- The user pulls this to feed a drill press. It sits on the end of a steel spoke.
- The spoke is 12 mm in diameter, with M12 thread on its last 25 mm. Take the start of that thread as the datum.
- Pull: up to 200 N square to the spoke, anywhere along the hand, even at the very end.
- A whole hand should fit, and should not slide off outward.
- Oil, coolant, sweat; warm to the touch in a cold workshop.
- Three on each machine: 4,500 a year.

At 4,500 a year a moulded grip pays for its tool. Bakelite stands oil, feels warm, stays stiff and takes a tapped thread.

It is 102 mm long, room for a hand. The outside waves for the fingers and widens from 19 mm at the mouth to about 38 mm at the end, which stops the hand from sliding off.

A core pin leaves a blind hole 91 mm deep, so the thick end is not solid. The hole is 10.25 mm for the first 36 mm, the tapping size for M12, then narrows to 9 mm so that the pin draws out. The thread is cut 28 mm deep for the spoke's 25 mm, and the wall at the mouth is 3.5 mm.

The worst bending is at the slim waist at 36 mm, just beyond the spoke. With 200 N at the very end, 200 x 66 / 1,310 = 10 MPa, low for bakelite.

The model, in CadQuery:

```python
"""Grip."""

import cadquery as cq

SPOKE_TO = 192
GRIP_FROM = 167
GRIP_L = 102

GRIP_WAVES = [(9.5, 0), (11.5, 12), (13.5, 24), (12, 36), (14.5, 50), (13, 63), (15.5, 76), (15.2, 84), (19, GRIP_L - 4)]
GRIP_BORE_D = 12
GRIP_BORE_DEPTH = SPOKE_TO - GRIP_FROM + 3


def turned(outside):
    """Revolves about z. The list is (diameter, z) from the bottom up."""
    points = [(0, outside[0][1])] + [(d / 2, z) for d, z in outside]
    return cq.Workplane("XZ").polyline(points).close().revolve(360, (0, 0, 0), (0, 1, 0))


def grip_moulding():
    grip = (
        cq.Workplane("XZ")
        .moveTo(*GRIP_WAVES[0])
        .spline(GRIP_WAVES[1:], includeCurrent=True)
        .radiusArc((16, GRIP_L - 1), -3.5)
        .radiusArc((0, GRIP_L), -130)
        .lineTo(0, 0)
        .close()
        .revolve(360, (0, 0, 0), (0, 1, 0))
    )
    core_pin = turned([(10.25, 0), (10.25, 36), (9, GRIP_L - 14), (0, GRIP_L - 11)])
    return grip.cut(core_pin)


bore = cq.Workplane("XY").circle(GRIP_BORE_D / 2).extrude(GRIP_BORE_DEPTH)

result = grip_moulding().cut(bore)
```
